A welding arm draws a 36 mm torch cable up from a cart's deck, and this bracket holds the sliding clamp that leads it. Positions are from the arm's vertical axis (x right, y rearward) and the deck's top. The cable passes at x 109, y −263, z 108 mm, sloping at 35°. The clamp's flat back stands 27 mm ahead of the cable's axis and is held by an M5 stud at x 91, z 82 mm. The deck offers two M5 threads at x 94 and 124, y −163 mm. From 121 mm above the deck upward, the arm's housing sweeps a 242 mm radius, and a finger must not be trapped. Allow 100 N of cable pull along y. 200 a year.

The deck threads lie inside the radius that the housing sweeps overhead, but the clamp must stay outside it. An upright rising straight from the foot would come within about 200 mm of the axis and be struck. The bracket therefore runs forward from its foot as a low ramp and only then stands up. Its top edge passes about 60 mm clear of the sweep.

It is one S235 strip, 52 mm wide and 3 mm thick, laser cut and bent twice. It stands 132 mm high, enough to back the clamp.

A pull of 100 N at 108 mm gives 10.8 Nm at the foot. Across the two 5.5 mm screw holes the section modulus is 41 × 9 / 6 = 61 mm³, so the stress is about 176 MPa, under the 235 MPa yield. The stud is pressed into a 5 mm hole, so the clamp's nut can be turned from one side.

The model, in FreeCAD:

```python
"""Cable guide, drawn in the cart's coordinates: the arm's vertical axis stands at x 153, y 363, and z = 0 is the deck's top."""

import math
import FreeCAD as App
import Part
from FreeCAD import Vector

GUIDE_X, GUIDE_W, GUIDE_H, GUIDE_T = 262, 52, 132, 3
GUIDE_Y, GUIDE_KNEE, GUIDE_FOOT, GUIDE_SCREWS = 70, 30, (184, 214), (30, 200)
GUIDE_CLAMP_Z = 108
GUIDE_CLAMP_EAR = 32
CABLE_SLOPE = 35
CLEAR = {3: 3.4, 4: 4.5, 5: 5.5, 6: 6.6, 8: 9, 10: 11}


def folded(line, t, x, width):
    """Sheet that lies to the left of the line, which turns left, bent to an inside radius of its thickness."""
    line = [Vector(x, y, z) for y, z in line]
    ways = [(b - a).normalize() for a, b in zip(line, line[1:])]
    lefts = [Vector(1, 0, 0).cross(w) for w in ways]
    other = [p + (a + b) * (t / (1 + a.dot(b))) for p, a, b in zip(line, [lefts[0], *lefts], [*lefts, lefts[-1]])]
    section = Part.Face(Part.makePolygon([*line, *reversed(other), line[0]]))
    sheet = section.extrude(Vector(width, 0, 0))
    for corners, radius in ((other[1:-1], t), (line[1:-1], 2 * t)):
        middles = [p + Vector(width / 2, 0, 0) for p in corners]
        edges = [e for e in sheet.Edges if any(e.CenterOfMass.distanceToPoint(m) < 0.01 for m in middles)]
        sheet = sheet.makeFillet(radius, edges)
    return sheet


GUIDE_HOLES = [(GUIDE_X + s * GUIDE_SCREWS[0] / 2, GUIDE_SCREWS[1]) for s in (-1, 1)]
GUIDE_STUD = Vector(
    GUIDE_X - GUIDE_CLAMP_EAR * math.sin(math.radians(CABLE_SLOPE)),
    GUIDE_Y + GUIDE_T,
    GUIDE_CLAMP_Z - GUIDE_CLAMP_EAR * math.cos(math.radians(CABLE_SLOPE)),
)


def make_cable_guide():
    line = [(GUIDE_Y, GUIDE_H), (GUIDE_Y, GUIDE_KNEE), (GUIDE_FOOT[0], 0), (GUIDE_FOOT[1], 0)]
    guide = folded(line, GUIDE_T, GUIDE_X - GUIDE_W / 2, GUIDE_W)
    for x, y in GUIDE_HOLES:
        guide = guide.cut(Part.makeCylinder(CLEAR[5] / 2, GUIDE_T, Vector(x, y, GUIDE_T), Vector(0, 0, -1)))
    return guide.cut(Part.makeCylinder(5 / 2, GUIDE_T, GUIDE_STUD, Vector(0, -1, 0)))


result = make_cable_guide()
Part.show(result)
```
